- Two cam plates work side by side in each switch pole. This pin makes them swing as one and stops them in the open position.
- Datum: the plates' common pivot, and the pole's centre plane.
- Pin axis: 52 mm in front of the pivot and 167 mm above it. It swings 4.8° forward.
- Plates: 5 mm thick, inner faces 22 mm from the centre plane, each with an 8 mm hole. A lever 40 mm wide works between them.
- Stops: a fixed vertical edge on each side, 48 mm in front of the pivot, starting 28.1 mm from the centre plane. The side walls are at 38 mm.
- Live copper comes down to 172 mm above the pivot, its rear edge 73 mm in front.
- Load: 423 N of cam force per plate; at most 130 N rests on the stops.
- 6,000 a year, in grease and dust.

If one cam plate ran ahead of the other, the lever between them would be pushed askew. The pin therefore has to hold the plates both apart and in step. Its middle is 12 mm thick and 44 mm long, and its two shoulders set the plates' spacing. That leaves 2 mm on each side of the 40 mm lever.

The ends are 8 s6 (8.023 to 8.032 mm, measured over the zinc), drawn at 8.028 mm, and press into the 8 mm holes. The press fit stops the plates from turning on the pin, and needs no clips or nuts in the narrow space beside them. The plates' designer is asked to finish the holes to 8 H7 (8.000 to 8.015 mm, also over the zinc), which gives 0.008 to 0.032 mm of interference. At most, that presses on the pin with about 350 MPa, where drawn C45 yields at about 500 MPa. Ends of 8.06 mm would be too tight: 0.06 mm of interference is about twice as much, and would press with over 600 MPa.

Each end is 12 mm long: 5 mm in the plate and 7 mm beyond it. The projecting part meets the fixed edge over more than 5 mm and still clears the side wall by 4 mm. One turned piece thus ties the plates and stops them.

The 12 mm middle stays about 6 mm clear of the copper. C45 bar is strong enough unhardened, and zinc plating protects it.

The model, in build123d:

```python
"""Tie pin. Its own axis is the z axis, with one end at z = 0; the pole's centre plane is at z = 34."""

from build123d import *

UP = (Align.CENTER, Align.CENTER, Align.MIN)
CUT = Mode.SUBTRACT
PRESS = 0.028  # the middle of s6 at 8 mm, over the zinc, for holes of 8 H7
EDGE = 0.5
CAM_Y = 22
TIE_PIN = [(8 + PRESS, 12), (12, 2 * CAM_Y), (8 + PRESS, 12)]


def outline(*corners, mode=Mode.ADD):
    """Draws a polygon in the open sketch; a corner's third number is its radius."""
    with BuildSketch() as shape:
        turning = sum(a[0] * b[1] - a[1] * b[0] for a, b in zip(corners, corners[1:] + corners[:1]))
        Polygon(*[c[:2] for c in corners][:: 1 if turning > 0 else -1], align=None)
        for x, y, radius in (c for c in corners if len(c) == 3):
            fillet(shape.vertices().sort_by_distance((x, y, 0))[0], radius)
    add(shape.sketch, mode=mode)


def drill(d, at, way, depth):
    with Locations(Plane(at, z_dir=way)):
        Cylinder(d / 2, depth, align=UP, mode=CUT)


def profile(steps, edges=(EDGE, EDGE)):
    """The outside of a stepped shaft as (radius, z), with a chamfer at each end."""
    points, z = [], 0
    for d, length in steps:
        points += [(d / 2, z), (d / 2, z + length)]
        z += length
    (first, _), (last, _), (a, b) = points[0], points[-1], edges
    return [(first - a, 0), (first, a), *points[1:-1], (last, z - b), (last - b, z)]


def revolved(points, bore=0, mode=Mode.ADD):
    with BuildSketch(Plane.XZ.rotated((0, 0, 180))) as half:
        outline((bore / 2, points[0][1]), *points, (bore / 2, points[-1][1]))
    revolve(half.sketch, Axis.Z, mode=mode)


steps = TIE_PIN
bore = 0
flats = ()
drilled = ()
edges = (EDGE, EDGE)

with BuildPart() as piece:
    revolved(profile(steps, edges), bore)
    for across, count, z0, z1 in flats:
        with Locations((0, 0, z0)), PolarLocations(across / 2 + 20, count):
            Box(40, 60, z1 - z0, align=UP, mode=CUT)
    for hole in drilled:
        drill(*hole)

result = piece.part
```
